Battery packs of up to 20 kg slide into a tubular aluminium hull on a rack with two side rails. Something must carry the rack and spare the hull's sealing bores.
- Datum: the hull's axis. On each side the rail's underside is 30 mm below it, from 62 to 72 mm out, and 944 mm long. M3 threads can be put in that underside.
- The hull has a 160 mm bore only at its end lands and at two narrow ribs. Between them are recesses up to 410 mm long and 9 mm deeper.
- The rack is pushed in and pulled out by hand, dry, many times.
- It must not catch on the edges of the ribs.
- 80 a year.

With gaps of 410 mm between the places that can carry it, a short pad would drop into a recess. The runner therefore goes the full 944 mm of the rail, so that it still rests on the land or rib behind while its front crosses a recess.

Acetal slides dry on aluminium without scratching it, and it comes as strip that is simply sawn and drilled. The strip is 11 mm wide and 6 mm deep. Its lower outer corner is bevelled to follow a radius of 79.8 mm, so it touches the bore there with 0.2 mm of play and nothing else on the rack does.

Both ends have a ramp that rises 6 mm over about 10 mm and climbs on to each rib. Six M3 screws, 156 mm apart, hold it from below. Their countersinks put the heads 0.2 mm under the surface, away from the hull.

The part in build123d (millimetres):

```python
"""Rack runner."""

import math
from typing import NamedTuple
from build123d import *

PITCH = {3: 0.5, 4: 0.7, 5: 0.8, 6: 1, 8: 1.25, 10: 1, 12: 1.5}  # M10 and M12 are fine port threads
CLEAR = {3: 3.4, 4: 4.5, 5: 5.5}
DRILL_POINT = 140
SUNK = 0.2  # countersunk heads lie this far under the face
SINK = {d: 2.24 * d + 2 * SUNK for d in (3, 4)}  # ISO 10642
FORE = (1, 0, 0)
PORT = (0, 1, 0)
UP = (0, 0, 1)


class Bore(NamedTuple):
    """A hole from its mouth into the piece."""

    at: tuple
    along: tuple
    d: float
    depth: float
    kind: str = "drill"  # or tap, ream, bore, mill
    blind: bool = False
    seat: tuple = ()  # counterbore or spot face over the mouth: diameter, height
    sink: float = 0  # diameter of a 90 degree countersink


def tan(degrees):
    return math.tan(math.radians(degrees))


JOINT_X = (638, 1636, 2156)  # the hull's joints, measured from its stern; the rack lies between the first two
BATTERY_X, ELECTRONICS_X, NOSE_X = JOINT_X
BATTERY_L = ELECTRONICS_X - BATTERY_X
BORE_R = 80  # ribs and sealing lands
CAP_U = 24
PLATE_Y = 62
FRAME_END_U = 30  # the rack stops this far short of the joint ahead of it
RAIL_T, RAIL_H, RAIL_Z = 10, 25, -17.5
RAIL_L = BATTERY_L - FRAME_END_U - CAP_U
RUNNER_R, RUNNER_RAMP = BORE_R - 0.2, 60


class Runner(NamedTuple):
    """A bevelled strip on the port side, about its middle."""

    length: float
    inner: float
    outer: float
    top: float
    bottom: float
    screw_y: float
    screws: range

    def section(self):
        return [(self.inner, self.top), (self.inner, self.bottom), (math.sqrt(RUNNER_R**2 - self.bottom**2), self.bottom),
                (self.outer, -math.sqrt(RUNNER_R**2 - self.outer**2)), (self.outer, self.top)]


RACK_RUNNER = Runner(RAIL_L, PLATE_Y, PLATE_Y + RAIL_T + 1, RAIL_Z - RAIL_H / 2, -36, PLATE_Y + 4.5, range(-390, 391, 156))
RACK_RUNNER_CLEAR = [Bore((x, RACK_RUNNER.screw_y, RACK_RUNNER.bottom), UP, CLEAR[3], RACK_RUNNER.top - RACK_RUNNER.bottom, sink=SINK[3])
                     for x in RACK_RUNNER.screws]


def outline(points, plane=Plane.XY):
    """A closed sketch through corners and arcs."""
    with BuildSketch(plane) as sketch:
        with BuildLine():
            for a, b in zip(points, [*points[1:], points[0]]):
                if len(b) > 2:
                    RadiusArc(a[:2], b[:2], b[2])
                else:
                    Line(a[:2], b)
        make_face()
    return sketch.sketch


def pilot(hole):
    """Diameter and depth of the drill that goes before tap or reamer."""
    if hole.kind == "tap":
        return hole.d - PITCH[hole.d], hole.depth + 1.6 * PITCH[hole.d]
    if hole.kind == "ream":
        return round(hole.d - 0.2, 1), hole.depth + 0.6
    return hole.d, hole.depth


def mouth(hole):
    """The place of a screw or fitting that bears on the hole's mouth."""
    return Plane(hole.at, x_dir=PORT if hole.along[0] else FORE, z_dir=-Vector(hole.along)).location


def drill(holes):
    """Cuts the holes into the piece that is being built."""
    cutters = []
    for hole in holes:
        r = hole.d / 2
        side = [(0, 0)]
        if hole.seat:
            side = [(0, hole.seat[1]), (hole.seat[0] / 2, hole.seat[1]), (hole.seat[0] / 2, 0)]
        side += [(hole.sink / 2, 0), (r, r - hole.sink / 2)] if hole.sink else [(r, 0)]
        side.append((r, -hole.depth))
        if hole.blind and hole.kind in ("drill", "tap", "ream"):
            d, depth = pilot(hole)
            if d < hole.d:
                side += [(d / 2, -hole.depth), (d / 2, -depth)]
            side.append((0, -depth - d / 2 / tan(DRILL_POINT / 2)))
        else:
            side.append((0, -hole.depth))
        cutters.append(mouth(hole) * revolve(outline(side, Plane.XZ), Axis.Z, mode=Mode.PRIVATE))
    add(cutters, mode=Mode.SUBTRACT)


runner = RACK_RUNNER
holes = RACK_RUNNER_CLEAR

with BuildPart() as strip:
    extrude(outline(runner.section(), Plane.YZ), amount=runner.length / 2, both=True)
    for way in (1, -1):
        split(bisect_by=Plane((way * runner.length / 2, 0, runner.top), z_dir=(-way, 0, tan(RUNNER_RAMP))))
    drill(holes)

result = strip.part
```
